Design the plate that a 3 kg robot stands on, on artificial grass indoors. Each robot has a left and a right foot; we build 150 robots a year, and would like one part for both.

Datum is the point under the ankle; x forward, y outward, in mm. Everything fastens from above, with M2 screws that reach 2 mm below the plate's upper face:

- the ankle's bracket, 24 wide, bearing from x -21.5 to 23.75, with screws at x -16, 1 and 18, y ±7.5
- the foot's cover, 104 × 66, centred on (1, 10), with screws at (-39, -8), (-39, 12), (-24, 20), (25, 20) and (25, -17.5)
- a cap before the toe, 17 long, and one behind the heel, 27 long, both narrowing from 66 to 62. They are screwed to the cover and carry nothing, so the plate must support them.

The upper face lies 31.5 below the ankle, which may stand 35 above ground. A hard landing puts 90 N on the heel's tip.

A landing on the heel is what sizes this plate. The heel's tip is 56.5 mm behind the edge of the ankle's bracket, where the bending is greatest. At 66 mm wide and 2 mm thick, the stress there is 90 × 56.5 / 44 = 116 MPa. Aluminium 5052-H32 yields at about 190. A 1.5 mm plate would reach 205 and stay bent.

Two millimetres also just hides the screws' ends, so none stands out into the grass. The ankle then stands 33.5 mm above ground.

The plate is laser-cut and anodised, with no bends. It runs on under both caps to a length of 148 mm, with 4 mm radii at the tips. The eleven holes are plain M2 threads, without countersinks, so both faces are alike. Turned over, the plate fits the other foot.

The part in FreeCAD (millimetres):

```python
"""Sole. Runs on under the toe and heel plates. Turned over, it serves the other foot."""

import FreeCAD as App
import Part
from FreeCAD import Vector

M2 = 2
THICK = 2
FOOT_FORK_SCREWS = [(x, y) for x in (-16, 1, 18) for y in (-7.5, 7.5)]
FOOT_L = 104
FOOT_W = 66
FOOT_X = 1
FOOT_Y = 10
FOOT_COVER_SCREWS = [(-39, -8), (-39, 12), (-24, 20), (25, 20), (25, -17.5)]
TOE_PLATE = 17
HEEL_PLATE = 27

toe = FOOT_X + FOOT_L / 2
heel = FOOT_X - FOOT_L / 2
toe_end = toe + TOE_PLATE
heel_end = heel - HEEL_PLATE
low = FOOT_Y - FOOT_W / 2
high = FOOT_Y + FOOT_W / 2

corners = [
    (toe, low), (toe_end, low + 2), (toe_end, high - 2), (toe, high),
    (heel, high), (heel_end, high - 2), (heel_end, low + 2), (heel, low),
]
points = [Vector(x, y, -THICK / 2) for x, y in corners]
part = Part.Face(Part.makePolygon(points + points[:1])).extrude(Vector(0, 0, THICK))

# Round the upright edges at the toe and heel ends
ends = [
    e for e in part.Edges
    if abs(e.CenterOfMass.z) < 0.01
    and (e.CenterOfMass.x > toe_end - 0.01 or e.CenterOfMass.x < heel_end + 0.01)
]
part = part.makeFillet(4, ends)

holes = [
    Part.makeCylinder(M2 / 2, THICK, Vector(x, y, -THICK / 2))
    for x, y in FOOT_FORK_SCREWS + FOOT_COVER_SCREWS
]

result = part.cut(holes)
Part.show(result)
```
